Design the box that closes the nose of a spraying drone's frame and passes three rotor arms into two beams. Datum: the aircraft's middle, x forward; heights from the beams' underside.

- Beams: 28 wide, 45 high, at y ±151, ending at x 292; upright M5 bolts at x 230 and 280, y ±158.5.
- Arm roots: square, 38.6 mm at the tip, widening 0.6° a side over 70 mm, corners 6 mm. Mouths at (463, 0) heading 0° and (366, ±218) heading ±79°; axes at height 20. The leads leave through the hollow tip, 34.2 mm wide.
- Under each mouth a keeper, an aluminium bar 68 × 20 × 4 mm, lies across the root and carries the arm's weight. Its middle is 17 mm in from the mouth, and its two M5 bolts stand 27.5 mm to either side of the root's axis, in 8 mm sleeves. One more M5 bolt in an 8 mm sleeve holds the root itself, on its axis, 56 mm in.
- Each rotor lifts 285 N, up to 638 mm outside its mouth.
- An aluminium plate is screwed on top, at height 45.
- Power board: M3 at (264, ±60) and (344, ±24), height 14.
- Pump bracket and camera below, against seats at height −8.5: 4.2 mm tapping screws at (280, ±40), (340, ±40) and (409, ±41).
- Grommets, 18 mm: (294, ±103).
- A cover with 2.5 mm walls slips over the box with 0.3 mm play. Its plan has corners at (466, ±62), (420, ±150), (405, ±211), (329, ±231), (252, ±172) and (212, ±172). M3 screws hold it: in inserts at (443, ±106), height 16, and through the box into the beams at (238, ±172), height 22.

The tail needs the same box with holes for the battery's leads instead of grommets. Outdoors, wet, 0 to 50 °C. 2,000 a year for each end.

The arms decide this part: 285 N × 638 mm is 182 N m at the mouth. The roof is eased over its outer 10 mm, so the 70 mm root bears on points about 60 mm apart: 285 × 708 / 60 is 3.4 kN up near the mouth, and 285 × 648 / 60 is 3.1 kN down at the stop.

Glass-filled nylon, injection moulded, gives ribs, sockets and bosses in one piece. One tool makes both ends, and the grommet holes are drilled afterwards in the nose hubs only.

Each socket has a roof over its outer 33 mm and a floor further in. That is where the root presses, and both halves form with the mould's pull, so no slide is needed. The socket's corners follow the root's 6 mm radius and lead the force into the side walls.

Outer walls are about 3 mm and ribs 2.2 mm at the top, and draft thickens them to 4.3 and 3.1 mm at the floor. The floor is 3.5 mm, with ribs 5 mm deep under it. The cells stay open upwards for the core, and the screwed plate closes them to a box. Channels take the beams, and four 4 mm drains empty the bay.

CAD program (CadQuery, mm):

```python
"""Front hub. Here z is measured from the ground: the beams' underside, the brief's height 0, lies at z = 550."""

from math import cos, radians, sin, tan
import cadquery as cq

BOTH = (1, -1)
X, Y, Z = cq.Vector(1, 0, 0), cq.Vector(0, 1, 0), cq.Vector(0, 0, 1)
DRAFT, CORE_DRAFT, SLIDE_DRAFT = 1, 0.6, 0.55  # moulded walls; cores and ribs; long seats
M3_CLEAR = 3.4
M5_CLEAR = 5.5
PILOT = 3.3
INSERT_D = 4
INSERT_L = 6
SHEET_CORNER = 4
WHEELBASE = 1950
ARM_Z = 570
SIDE_HEADING = 79
END_REACH, REAR_REACH = 467, 593  # from the fold to the motor
BEAM_W = 28
BEAM_H = 45
BEAM_END, BEAM_Y, BEAM_Z = 292, 151, 550  # half the length, the middle, the underside
BEAM_IN, BEAM_OUT, BEAM_TOP = BEAM_Y - BEAM_W / 2, BEAM_Y + BEAM_W / 2, BEAM_Z + BEAM_H
HUB_BOLT_XS, BEAM_BOLT_Y = (230, 280), 158.5  # the upright bolts stand outboard of each beam's middle, clear of the cable duct inside it
BEAM_SLEEVE_D = 8
COVER_Z = 545
COVER_WALL = 2.5
COVER_NOSE, COVER_CHEEK = (466, 62, 622), (420, 150, 611)
COVER_LOBE_OUT, COVER_LOBE_IN = (405, 211, 608), (329, 231, 602)
COVER_WAIST, COVER_TAIL = (252, 172, 606), (212, 172, 604)
COVER_SCREW_X, COVER_SCREW_Z, CHEEK_SCREW_Z = 238, 572, 566
HUB_Z, HUB_FLOOR, HUB_TOP = 546.5, BEAM_Z, BEAM_TOP
HUB_INSET, HUB_WALL, HUB_RIB = COVER_WALL + 0.3, 3, 2.2
HUB_BACK = ((248.5, 72), (233.5, 133), (215.5, 133))
SHELF_X, SHELF_W = 194, 248  # the floor runs on under the battery's socket
HUB_BAY = ((390, 120), (370, 147), (334, 156), (334, BEAM_OUT), (0, BEAM_OUT))
HUB_RIBS_ACROSS = ((277, 240), (305, 191), (426, 90))  # x, and how far to each side the rib runs
HUB_RIBS_ALONG = ((60, 0), (90, 0), (121, 0), (162, 350), (190, 305))  # y, and the x at which the rib starts
KEEL_H, KEEL_XS, KEEL_YS = 5, (280, 310, 340, 375), (0, 40, 80, 125)  # ribs under the floor
HUB_UNDER = HUB_Z - KEEL_H
BOSS_D, BOSS_TOP, BOSS_PILOT_L = 9, 559, 15
BRACKET_SCREWS = [(x, s * KEEL_YS[1]) for x in (KEEL_XS[0], KEEL_XS[2]) for s in BOTH]
CAMERA_X, CAMERA_SCREW_Y = 409, 41
HUB_BOSSES = BRACKET_SCREWS + [(CAMERA_X, s * CAMERA_SCREW_Y) for s in BOTH]
DRAINS, DRAIN_D = [(x, s * 103) for x in (254, 362) for s in BOTH], 4  # in the corners of the bay's floor
GROMMET_X, GROMMET_Y, GROMMET_D = 294, 103, 18
SOCKET_ROOF = 33  # how far the roof of an arm's socket reaches in from the mouth
ROOF_EASE_L, ROOF_EASE = 10, 3  # the roof rises at this angle to the mouth, so that the root bears by the keeper's bosses
CORING_YS, CORING_DEPTH = (17, 21), 1  # grooves behind a socket's corners
ROOF_CORING, FLOOR_CORING = (-36, -5), (-74, -30)  # their ends, from the mouth
KEEPER_X = -17
KEEPER_BOLT_Y = 27.5
KEEPER_W = 20
KEEPER_L = 68
KEEPER_BOSS_D = 12.5
LID_BOSS_D = 8.2
LID_PILOT_L = 14
LID_CORE_D = 5.2
LID_SCREWS = [(x, s * y) for s in BOTH
              for x, y in ((426, 25), (393, 24.5), (391, 60), (440, 60), (391, 121), (414, 121), (396, 162), (382.5, 174), (377, 145),
                           (333, 179), (331, 166), (305, 166), (277, 171), (284, 131.5), (250, 131.5))]
ROOT_NECK = 45
SHANK_TIP, SHANK_HOLLOW, SHANK_L, SHANK_R, SHANK_PLAY = 38.6, 34.2, 70, 6, 0.15
ROOT_BOLT_X = -56
SLEEVE_HOLE = BEAM_SLEEVE_D + 0.2
BOARD_X = 304
BOARD_Z = 564
BOARD_HOLES = [(x, s * y) for x, y in ((-40, 60), (40, 24)) for s in BOTH]


def rise(length, angle):
    return length * tan(radians(angle))


def heading(angle):
    return cq.Vector(cos(radians(angle)), sin(radians(angle)), 0)


def mirrored(points):
    """A closed outline from its half on the +y side."""
    return [p[:2] for p in points] + [(p[0], -p[1]) for p in reversed(points)]


def joined(solids):
    return cq.Workplane().newObject(list(solids)).combine()


def plate(points, z=0, grow=0):
    """A thin plate with its top at a height, its outline grown or shrunk with sharp corners."""
    outline = cq.Workplane(origin=(0, 0, z)).polyline(points).close()
    if grow:
        outline = outline.offset2D(grow, "intersection")
    return outline.extrude(-1)


def half_space(at, normal):
    """All that matters on one side of a plane across an arm's socket."""
    return cq.Workplane(cq.Plane(origin=at, xDir=(0, 1, 0), normal=normal)).rect(500, 500).extrude(500)


def peg(at, axis, d, length, draft=0):
    if draft:
        return cq.Solid.makeCone(d / 2, d / 2 - rise(length, draft), length, cq.Vector(at), axis)
    return cq.Solid.makeCylinder(d / 2, length, cq.Vector(at), axis)


def block(x0, x1, y0, y1, z0, z1, radius=0, draft=0):
    """A block that narrows by its draft from z0 towards z1, up or down."""
    plan = cq.Sketch().rect(abs(x1 - x0), abs(y1 - y0))
    if radius:
        plan = plan.vertices().fillet(radius)
    body = cq.Workplane().placeSketch(plan).extrude(abs(z1 - z0), taper=draft)
    if z1 < z0:
        body = body.rotate((0, 0, 0), (1, 0, 0), 180)
    return body.translate(((x0 + x1) / 2, (y0 + y1) / 2, z0)).val()


def arm_socket(azimuth, course, reach):
    """The frame at the mouth of an arm's socket, with x outward along the arm."""
    motor = heading(azimuth) * (WHEELBASE / 2) + Z * ARM_Z
    return cq.Location(motor - heading(course) * (reach + ROOT_NECK), Z, course)


SOCKETS = [arm_socket(0, 0, END_REACH)] + [arm_socket(s * 60, s * SIDE_HEADING, REAR_REACH) for s in BOTH]


def outward(a, b):
    return cq.Vector(b[1] - a[1], a[0] - b[0], 0).normalized()


def cheek_screw(side, inset=0):
    """Where the screw stands in the cover's cheek, and its direction outward."""
    out = outward(COVER_NOSE, COVER_CHEEK)
    middle = (cq.Vector(*COVER_NOSE[:2]) + cq.Vector(*COVER_CHEEK[:2])) * 0.5
    at = middle + Z * CHEEK_SCREW_Z - out * (inset + rise(CHEEK_SCREW_Z - COVER_Z - 3, DRAFT))
    return cq.Vector(at.x, side * at.y, at.z), cq.Vector(out.x, side * out.y, 0)


def tab_screw(side):
    y = COVER_TAIL[1] - rise(COVER_SCREW_Z - COVER_Z - 3, DRAFT)
    return cq.Vector(COVER_SCREW_X, side * y, COVER_SCREW_Z), Y * side


def shank_width(from_tip):
    return SHANK_TIP + 2 * rise(from_tip, CORE_DRAFT)


def socket_room(socket, way):
    """Half of an arm's socket: open below (way = -1) at the mouth, and above (1) at the stop, which has a notch for the cables.
    Its corners have the shank's radius, and pass the load straight into the side walls.
    Thrust presses the root against the roof of the one and the floor of the other; no slide is needed."""
    def opening(x, half, lift=0):
        far = half + rise(SHANK_L, CORE_DRAFT)
        z0, z1 = lift - way * half, lift + way * (SHANK_L - half)
        outline = cq.Wire.makePolygon(
            [cq.Vector(x, -half, z0), cq.Vector(x, half, z0), cq.Vector(x, far, z1), cq.Vector(x, -far, z1)], close=True)
        face = cq.Face.makeFromWires(outline)
        return face.fillet2D(SHANK_R, face.Vertices())

    lifts = ((-SHANK_L - 2, 0), (-ROOF_EASE_L, 0), (12, rise(ROOF_EASE_L + 12, ROOF_EASE)))
    sections = [opening(x, (shank_width(x + SHANK_L) + SHANK_PLAY) / 2, lift).outerWire() for x, lift in lifts]
    room = cq.Workplane(obj=cq.Solid.makeLoft(sections, True))
    room = room.intersect(half_space((-SOCKET_ROOF, 0, 0), (-way, 0, way * rise(1, 3))))
    if way > 0:
        notch = cq.Solid.extrudeLinear(opening(-SHANK_L - 2 * HUB_WALL, SHANK_HOLLOW / 2), X * (4 * HUB_WALL))
        room = (room.intersect(half_space((-SHANK_L, 0, -SHANK_TIP / 2), (1, 0, rise(1, CORE_DRAFT))))
                .union(cq.Workplane(obj=notch)))
    return room.val().moved(socket)


def hub_plan(z):
    """The hub's outline at a height: the cover's, less its wall."""
    shrink = rise(z - HUB_Z, DRAFT)
    cover = mirrored([COVER_NOSE, COVER_CHEEK, COVER_LOBE_OUT, COVER_LOBE_IN, COVER_WAIST, (0, COVER_TAIL[1])])
    back = mirrored([*HUB_BACK, (HUB_BACK[2][0], WHEELBASE), (-1, WHEELBASE)])
    plan = plate(cover, grow=-HUB_INSET).cut(plate(back)).faces(">Z").val().outerWire()
    if shrink:
        plan = plan.offset2D(-shrink, "intersection")[0]
    return plan.moved(cq.Location((0, 0, z)))


def hub_pockets():
    """The electronics bay and the cells between the ribs, at the top of the hub."""
    def bars(points, length, width):
        return cq.Workplane(origin=(0, 0, HUB_TOP)).pushPoints(points).rect(length, width).extrude(-1)

    tunnel_w, tunnel_l = shank_width(SHANK_L) + 2 * HUB_WALL, SHANK_L + HUB_WALL
    inside = hub_plan(HUB_TOP).offset2D(-HUB_WALL, "intersection")[0]
    free = cq.Workplane(obj=inside).toPending().extrude(-1)
    tunnel = cq.Workplane().box(2 * tunnel_l, tunnel_w, 2 * SHANK_L).val()
    for socket in SOCKETS:
        free = free.cut(cq.Workplane(obj=tunnel.moved(socket)))
    free = free.cut(bars([(0, BEAM_Y), (0, -BEAM_Y)], 2 * BEAM_END, BEAM_W + 2 * HUB_WALL + 1))

    bay_plan = mirrored(HUB_BAY)
    bay = free.intersect(plate(bay_plan, HUB_TOP))

    cells = free.cut(plate(bay_plan, HUB_TOP, HUB_RIB))
    corner_l = HUB_RIBS_ACROSS[0][0] - COVER_WAIST[0] + 2
    corners = [(HUB_RIBS_ACROSS[0][0] - corner_l / 2, s * (BEAM_OUT + HUB_WALL + 0.3 + 15)) for s in BOTH]
    cells = cells.union(bars(corners, corner_l, 30))  # the narrow corners beside the beams stay open
    for x, half in HUB_RIBS_ACROSS:
        cells = cells.cut(bars([(x, 0)], HUB_RIB, 2 * half))
    for y, x in HUB_RIBS_ALONG:
        cells = cells.cut(bars([(x + WHEELBASE / 2, y), (x + WHEELBASE / 2, -y)], WHEELBASE, HUB_RIB))

    depth = HUB_TOP - HUB_FLOOR
    pockets = []
    for face in bay.faces(">Z").vals() + cells.faces(">Z").vals():
        rim = face.outerWire()
        if face.Area() > 1.5 * rim.Length():
            foot = rim.offset2D(-rise(depth, CORE_DRAFT), "intersection")[0].moved(cq.Location((0, 0, -depth)))
            pockets.append(cq.Solid.makeLoft([rim, foot]))
    return pockets


def hub_keel():
    """The grid of ribs under the floor, with the feet of the screw bosses."""
    keel = [block(x - 1.3, x + 1.3, -KEEL_YS[-1], KEEL_YS[-1], HUB_Z, HUB_UNDER, draft=DRAFT) for x in KEEL_XS]
    for y in sorted({s * y for y in KEEL_YS for s in BOTH}):
        keel.append(block(KEEL_XS[0] - 20, KEEL_XS[-1] + 10, y - 1.3, y + 1.3, HUB_Z, HUB_UNDER, draft=DRAFT))
    for x, y in HUB_BOSSES:
        keel.append(peg((x, y, HUB_Z), -Z, BOSS_D, KEEL_H, DRAFT))
    return joined(keel)


def in_socket(socket, x, y, z):
    """A point given along and across an arm's socket, at a height above the ground."""
    return (socket * cq.Location((x, y, z - ARM_Z))).toTuple()[0]


def keeper_block(socket, more, z0, z1):
    """A block over the outline of a socket's keeper, larger all round."""
    half_w, half_l = KEEPER_W / 2 + more, KEEPER_L / 2 + more
    return block(KEEPER_X - half_w, KEEPER_X + half_w, -half_l, half_l, z0 - ARM_Z, z1 - ARM_Z,
                 SHEET_CORNER + more, DRAFT).moved(socket)


def socket_corings(xs, z, way):
    """Shallow grooves, sunk up (way = 1) or down from a height, that keep the walls even behind each socket's round corners."""
    return [block(*xs, *[s * y for y in CORING_YS], z - ARM_Z, z - ARM_Z + way * CORING_DEPTH, 1.5, 10).moved(socket)
            for socket in SOCKETS for s in BOTH]


def hub_bosses():
    """Bosses for top plate, keepers, pump bracket, camera, board and cover, and a stop for each beam."""
    bosses = [peg((x, y, HUB_TOP), -Z, LID_BOSS_D, HUB_TOP - HUB_FLOOR, -CORE_DRAFT) for x, y in LID_SCREWS]
    for socket in SOCKETS:
        bosses.append(keeper_block(socket, HUB_WALL, HUB_FLOOR, HUB_FLOOR + HUB_WALL))
        for s in BOTH:
            bosses.append(peg(in_socket(socket, KEEPER_X, s * KEEPER_BOLT_Y, HUB_TOP), -Z, KEEPER_BOSS_D,
                              HUB_TOP - HUB_FLOOR, -CORE_DRAFT))
    for x, y in HUB_BOSSES:
        bosses.append(peg((x, y, HUB_FLOOR), Z, BOSS_D, BOSS_TOP - HUB_FLOOR, DRAFT))
    for x, y in BOARD_HOLES:
        bosses.append(peg((BOARD_X + x, y, HUB_FLOOR), Z, 2 * INSERT_D + 0.5, BOARD_Z - HUB_FLOOR, DRAFT))
    for s in BOTH:
        column, _ = cheek_screw(s, HUB_INSET + 3)
        bosses.append(peg((column.x, column.y, HUB_FLOOR), Z, INSERT_D + 2.3, CHEEK_SCREW_Z + 6 - HUB_FLOOR, SLIDE_DRAFT))
        bosses.append(block(BEAM_END + 0.3, BEAM_END + 3, s * (BEAM_IN + 3), s * (BEAM_OUT - 3), HUB_FLOOR, HUB_FLOOR + 3,
                            draft=DRAFT))
    return joined(bosses)


def boss_cores():
    """What is hollowed from below: tall bosses up to their pilot holes, the short ones' blind pilots, keepers' seats, sockets' corners."""
    cores = [peg((x, y, HUB_Z), Z, LID_CORE_D, HUB_TOP - HUB_Z - LID_PILOT_L, CORE_DRAFT) for x, y in LID_SCREWS]
    cores += [peg((x, y, HUB_UNDER), Z, PILOT + 0.15, BOSS_PILOT_L, SLIDE_DRAFT) for x, y in HUB_BOSSES]
    cores += [keeper_block(socket, 0.4, HUB_Z, HUB_FLOOR) for socket in SOCKETS]
    return cores + socket_corings(FLOOR_CORING, HUB_Z, 1)


def hub_holes():
    """The holes along the mould's pull."""
    pins = boss_cores()
    for x, y in LID_SCREWS:
        pins.append(peg((x, y, HUB_TOP), -Z, PILOT, LID_PILOT_L, SLIDE_DRAFT))
    for x in HUB_BOLT_XS:
        for s in BOTH:
            pins.append(peg((x, s * BEAM_BOLT_Y, HUB_Z), Z, M5_CLEAR, HUB_FLOOR - HUB_Z))
    for x, y in DRAINS:
        pins.append(peg((x, y, HUB_Z), Z, DRAIN_D, HUB_FLOOR - HUB_Z, -3 * DRAFT))
    for x, y in BOARD_HOLES:
        pins.append(peg((BOARD_X + x, y, BOARD_Z), -Z, INSERT_D, INSERT_L + 1))
        pins.append(peg((BOARD_X + x, y, BOARD_Z), -Z, INSERT_D - 0.3, BOARD_Z - HUB_FLOOR, CORE_DRAFT))
    for socket in SOCKETS:
        pins.append(peg(in_socket(socket, ROOT_BOLT_X, 0, HUB_Z), Z, SLEEVE_HOLE, ARM_Z - HUB_Z, -SLIDE_DRAFT))
        for s in BOTH:
            pins.append(peg(in_socket(socket, KEEPER_X, s * KEEPER_BOLT_Y, HUB_FLOOR), Z, SLEEVE_HOLE,
                            HUB_TOP - HUB_FLOOR, -SLIDE_DRAFT))
    return pins


def hub_moulding():
    depth = HUB_TOP - HUB_FLOOR
    half = BEAM_W / 2 + 0.15 + rise(depth, CORE_DRAFT)
    channels = [block(HUB_BACK[2][0] - 10, BEAM_END + 4, s * BEAM_Y - half, s * BEAM_Y + half, HUB_TOP, HUB_FLOOR,
                      draft=CORE_DRAFT) for s in BOTH]  # for the beams
    shelf = block(SHELF_X, HUB_BACK[0][0] + 2, -SHELF_W / 2, SHELF_W / 2, HUB_Z, HUB_FLOOR, 2, DRAFT)
    return (
        cq.Workplane(obj=cq.Solid.makeLoft([hub_plan(HUB_Z), hub_plan(HUB_TOP)]))
        .cut(joined(channels))
        .cut(joined(hub_pockets()))
        .union(cq.Workplane(obj=shelf))
        .union(hub_keel())
        .union(hub_bosses())
        .cut(joined([socket_room(socket, way) for socket in SOCKETS for way in BOTH]))
        .cut(joined(hub_holes() + socket_corings(ROOF_CORING, HUB_TOP, -1)))
    )


def cover_drillings():
    """Holes across the mould's pull, in both hubs: start, direction, diameter, depth."""
    holes = []
    for s in BOTH:
        at, out = cheek_screw(s, HUB_INSET - 0.2)
        holes.append((at, -out, INSERT_D, INSERT_L + 2.5))
        at, out = tab_screw(s)
        holes.append((at - out * COVER_WALL, -out, M3_CLEAR, 6))
    return holes


def front_hub_drillings():
    """Each hub is drilled only for what passes its walls, so that no hole stands open: here the leads of pumps and sensors."""
    return cover_drillings() + [((GROMMET_X, s * GROMMET_Y, HUB_Z), Z, GROMMET_D, 10) for s in BOTH]


holes = front_hub_drillings()

result = hub_moulding().cut(joined([peg(*hole) for hole in holes]))
```
